This panel closes one long side of a 390 kg indoor vehicle and comes off whenever the battery is changed. With mid-length and floor as datum, corner covers begin at ±535 mm and the deck's underside is at 760 mm. The frame has M5 threads at ±153 and ±460 mm, 740 mm up; at ±460 mm, 267 mm up; and at ±232 mm, 85 mm up. Wheel axles lie at ±415 mm, 101.5 mm up, and can rise by 7.6 mm on their springs; the wheels' 190 mm side plates turn only 2 mm behind the panel, and a washer at each centre reaches its inner face. Two recessed grips, with cups of 96 x 116 mm and M4 screws on 105 x 125 mm, are centred at ±433 mm, 460 mm up; staff pull on them with up to 200 N. Fans inside draw air through the lower middle, where fingers must stay out. 30 a year.

A flat sheet is enough, because the frame behind it gives the stiffness. The panel is laser cut from 2 mm DC01 and powder coated, with no bends. It runs from 35 to 759 mm above the floor and stops 1 to 3 mm short of the corner covers. Its top edge stays 1 mm under the deck. With no gap there, the coated panel would fit only by hanging low in its screw holes, and a thread that sits 0.8 mm high would make it jam.

Round each wheel it is cut away by an arch of 101 mm radius. Without that the washers would rub, and a pushed-in sheet could touch the turning plates. The arches end 207 mm up, because the plates of a wheel that has risen reach 204 mm; this leaves 2.9 mm round a risen plate. Arches that only cleared a wheel at rest, by 2.5 mm, would end 199 mm up, and a sheet pushed in by 2 mm there would touch the risen plates.

Eight screws hold it. Their holes are 6.6 mm for M5, so the panel can shift about 0.8 mm each way to even out its gaps on a welded frame. The grips' openings are 97 x 117 mm; four screws spread each pull outside the cut-out.

Air enters through 43 slots of 34 x 4 mm in five staggered rows, about 57 cm² in all. At 4 mm they are too narrow for a finger. Cut edges are broken by 0.3 mm for the hands that lift it.

CAD program (CadQuery, mm):

```python
"""Arm side panel, drawn flat: x runs along the vehicle from mid-length, y up from the floor, and z outward from the panel's inner face."""

import cadquery as cq

CLEAR = {2.5: 2.9, 3: 3.4, 4: 4.5, 5: 5.5, 6: 6.6, 8: 9, 10: 11, 12: 13.5, 16: 17.5}
EDGE_BREAK = 0.3  # on the cut edges that a hand meets, of pieces too large or heavy to tumble


def grid(dx, dy, centre=(0, 0)):
    return [(centre[0] + sx * dx / 2, centre[1] + sy * dy / 2) for sx in (-1, 1) for sy in (-1, 1)]


def both_sides(points):
    return [(side * x, y) for x, y in points for side in (-1, 1)]


def break_edges(plate):
    """Both faces of a flat piece, round its outline and the openings cut so far."""
    return plate.faces("|Z").edges().chamfer(EDGE_BREAK)


DECK_Z, DECK_T, SKIRT_Z, SKIN_T = 765, 5, 35, 2
SEAM_X = 535
SEAM_LOW = 230
WHEEL_X = 415
FRAME_TUBE = 40
PAN_Z = 65
LOW_Z, MID_Z, TOP_Z = PAN_Z + FRAME_TUBE / 2, 267, DECK_Z - DECK_T - FRAME_TUBE / 2
PANEL_SCREW_X = (-460, -153, 153, 460)
LOW_SCREW_X = 232
VENT_Z = 167
ARCH_R, ARCH_Z = 101, 106  # high enough to clear the side plates of a wheel that has risen by 7.6
VENT_SLOT, VENT_PITCH, VENT_ROWS = (34, 4), (43.5, 15), (9, 8, 9, 8, 9)
HANDLE_X = 433
HANDLE_Z = 460
HANDLE_CUP = (96, 116)
HANDLE_SCREWS = grid(105, 125)
PANEL_SCREWS = [(x, TOP_Z) for x in PANEL_SCREW_X] + both_sides([(PANEL_SCREW_X[-1], MID_Z), (LOW_SCREW_X, LOW_Z)])
PANEL_HOLE = 6.6  # wide for M5, so that the panel can be lined up on the welded frame
TOP_EDGE = DECK_Z - DECK_T  # the deck's underside
DECK_GAP = 1  # under the deck, for the coating and the panel's shift in its screw holes


def make_arm_side_panel():
    half = [(SEAM_X - 1, SKIRT_Z), (SEAM_X - 1, SEAM_LOW), (SEAM_X - 3, SEAM_LOW), (SEAM_X - 3, TOP_EDGE - DECK_GAP)]
    handles = both_sides([(HANDLE_X, HANDLE_Z)])
    vents = [
        ((i - (count - 1) / 2) * VENT_PITCH[0], VENT_Z + (row - 2) * VENT_PITCH[1])
        for row, count in enumerate(VENT_ROWS)
        for i in range(count)
    ]
    cups = (
        cq.Workplane("XY")
        .pushPoints(handles)
        .rect(HANDLE_CUP[0] + 1, HANDLE_CUP[1] + 1)
        .extrude(SKIN_T)
        .edges("|Z")
        .fillet(6)
    )
    panel = (
        cq.Workplane("XY")
        .polyline(half + [(-x, y) for x, y in half[::-1]])
        .close()
        .extrude(SKIN_T)
        .pushPoints(both_sides([(WHEEL_X, ARCH_Z - 50)]))
        .slot2D(100 + 2 * ARCH_R, 2 * ARCH_R, 90)
        .cutBlind(SKIN_T)
        .pushPoints(vents)
        .slot2D(*VENT_SLOT)
        .cutBlind(SKIN_T)
        .cut(cups)
    )
    return (
        break_edges(panel)
        .pushPoints([(x + dx, z + dz) for x, z in handles for dx, dz in HANDLE_SCREWS])
        .circle(CLEAR[4] / 2)
        .cutBlind(SKIN_T)
        .pushPoints(PANEL_SCREWS)
        .circle(PANEL_HOLE / 2)
        .cutBlind(SKIN_T)
    )


result = make_arm_side_panel()
```
